This ring seals a polished 68 mm steel ball in a vacuum valve. Four stand around the ball, 90° apart, so we need 8,000 a year.

From the ball's centre, the seat's pocket is 48 mm in diameter, opens at 27.5 and has a flat floor at 32. A 41 x 2.5 O-ring goes into the same pocket, behind the seat's rim; it should be squeezed 24% and must keep pressing the seat forward as it wears. The port behind is 38 mm and must not be narrowed. The ball's port mouths are rounded out to 41.2 mm diameter and sweep across the seat at every turn.

One atmosphere pushes the ball with only about 150 N, so the seat must be preloaded by its own fit. Expect -20 to 150 °C and solvent vapour. Air must not stay trapped around the O-ring.

PTFE slides on a polished ball, resists solvents and stands the heat. The ring is turned from tube, and only its two vent notches need a mill.

With so little gas force, contact is kept narrow: a land from 42 to 43.6 mm diameter, 108 mm² projected, just outside the rounded port mouths. The face inside it is relieved. The land's radius is 33.96 mm, so the 34 mm ball squeezes it by 0.04 mm.

The back stands on the pocket floor on a ring from 38.5 to 41.6 mm. Outside that step the rim is cut back 1.9 mm, which gives the 2.5 mm O-ring its 24% squeeze.

The rim is 48.08 mm, a light press fit that keeps the ball from spreading the seat. Two notches about 0.5 mm deep vent the O-ring's space. The 38.5 mm bore leaves the port clear.

The part in build123d (millimetres):

```python
"""Seat."""

from math import sqrt
from build123d import *

ORING_ROOM = 1.9
BALL_D = 68
SEAT_D, SEAT_BACK, SEAT_EDGE = 48, 32, 0.3  # pocket
SEAT_BORE, LAND_BORE, LAND_D, SEAT_RELIEF = 38.5, 42, 43.6, 0.6  # only a narrow land meets the ball
SEAT_SQUEEZE = 0.04  # of the land, when the seat's back stands on the pocket floor
LAND_R = BALL_D / 2 - SEAT_SQUEEZE
SEAT_MOUTH, LAND_FROM, SEAT_FRONT = (sqrt(LAND_R**2 - d**2 / 4) for d in (SEAT_BORE, LAND_BORE, LAND_D))
SEAT_STEP_D = 41.6
SEAT_VENT_D, SEAT_VENT = 3, 0.5  # two notches in the rim vent the O-ring's groove
SEAT_VENT_AT = (SEAT_D + SEAT_VENT_D) / 2 - SEAT_VENT
PTFE_TIGHT = 0.08
UP = (Align.CENTER, Align.CENTER, Align.MIN)


def half_section(points):
    """The outline of a round piece, from (diameter, place) pairs."""
    return [(d / 2, z) for d, z in points]


with BuildPart() as seat:
    with BuildSketch(Plane.XZ):
        with BuildLine():
            back = Polyline(*half_section([
                (LAND_D, SEAT_FRONT), (SEAT_D + PTFE_TIGHT, SEAT_FRONT), (SEAT_D + PTFE_TIGHT, SEAT_BACK - ORING_ROOM), (SEAT_STEP_D, SEAT_BACK - ORING_ROOM),
                (SEAT_STEP_D, SEAT_BACK), (SEAT_BORE, SEAT_BACK), (SEAT_BORE, SEAT_MOUTH + SEAT_RELIEF), (LAND_BORE, LAND_FROM)]))
            RadiusArc(back @ 1, back @ 0, LAND_R)
        make_face()
        chamfer(vertices().sort_by_distance((SEAT_D / 2, SEAT_BACK))[0], SEAT_EDGE)
    revolve(axis=Axis.Z)
    with PolarLocations(SEAT_VENT_AT, 2, 90):
        Cylinder(SEAT_VENT_D / 2, SEAT_BACK, align=UP, mode=Mode.SUBTRACT)

result = seat.part
```
